When the owner lets go of a pocket watch's crown, a small pawl must keep the mainspring's ratchet wheel from running back, and it must let the wheel pass tooth by tooth when winding. Take the pawl's pivot as the origin. The wheel's axis is at (−6.82, 1.35); it has 42 teeth of module 0.21, tips at radius 4.63 and roots at 4.11, and lies 0.05 to 0.65 above the bed. The tooth gap to use lies at −40° from the wheel's axis. The pivot is a screw with a Ø1.2 shoulder, 0.38 high, under a Ø1.7 head. A blade spring, up to 0.4 above the bed, presses near (−1.1, −1.7) toward the wheel. The case wall is 1.6 outboard of the pivot. The spring's torque is 13 N mm. 5,000 a year, in full view.

The beak reaches in to radius 4.2, so it bears 13/4.2 = 3.1 N. That is 0.43 deep in the teeth and still 0.09 clear of their roots. Its holding face is radial to the wheel; the other face slopes, so that passing teeth lift it.

The body is a Ø2.4 eye with a curved arm to the beak, 0.6 thick like the wheel, so the two polished tops lie level. A heel on the outer edge gives the blade spring its place to press.

The Ø1.3 hole turns on the shoulder with 0.05 of play all round. A Ø1.8 recess takes the screw's head and leaves 0.30 of metal under it, so the click stays free when the screw is tight.

The curved outline and stepped eye come out of one mould, in stainless steel 420. It is hardened to 50 HRC for the beak's wear, then ground free of its gate underneath and polished on top.

CAD program (CadQuery, mm):

```python
"""Click. The pivot is at x = y = 0 and the bed at z = 2.45; BARREL and CLICK are measured from the watch's centre."""

from math import cos, radians, sin
import cadquery as cq

O = (0, 0)


def at(r, angle, centre=O):
    return centre[0] + r * cos(radians(angle)), centre[1] + r * sin(radians(angle))


def seen_from(origin, point):
    return point[0] - origin[0], point[1] - origin[1]


PLAY = 0.05
WINDING_FLOOR = 2.45
SHAKE = 0.03
BARREL_PAIR = (0.175, 78, 12)
WINDING_Z = 2.5
WINDING_T = 0.6


def apart(module, a, b):
    return module * (a + b) / 2


BARREL = at(apart(*BARREL_PAIR), -60.5)
SHOULDER_D = 1.2
SHOULDER_H = 0.38
CLICK = (10.7, -8.2)
CLICK_GAP = -40


def eye(body, z, top):
    """The hole and recess for a shoulder screw whose shoulder stands at z."""
    return (
        body.copyWorkplane(cq.Workplane("XY", origin=(0, 0, top)))
        .center(0, 0)
        .cboreHole(SHOULDER_D + 2 * PLAY, 1.8, top - z)
    )


beak = [seen_from(CLICK, at(r, CLICK_GAP + a, BARREL)) for r, a in [(4.76, 4.5), (4.2, 0.3), (4.2, -1.8), (4.85, -1.8)]]

arm = (
    cq.Workplane("XY", origin=(0, 0, WINDING_Z))
    .moveTo(-1.15, 0.1)
    .threePointArc((-1.75, -0.95), beak[0])
    .polyline(beak[1:] + [(-2.8, -2.2), (-1, -1.95), (-0.8, -1.4), (0.2, -1.1)], includeCurrent=True)
    .close()
    .extrude(WINDING_T)
)
boss = cq.Workplane("XY", origin=(0, 0, WINDING_Z)).circle(1.2).extrude(WINDING_T)

result = eye(arm.union(boss), WINDING_FLOOR + SHOULDER_H - SHAKE, WINDING_Z + WINDING_T)
```
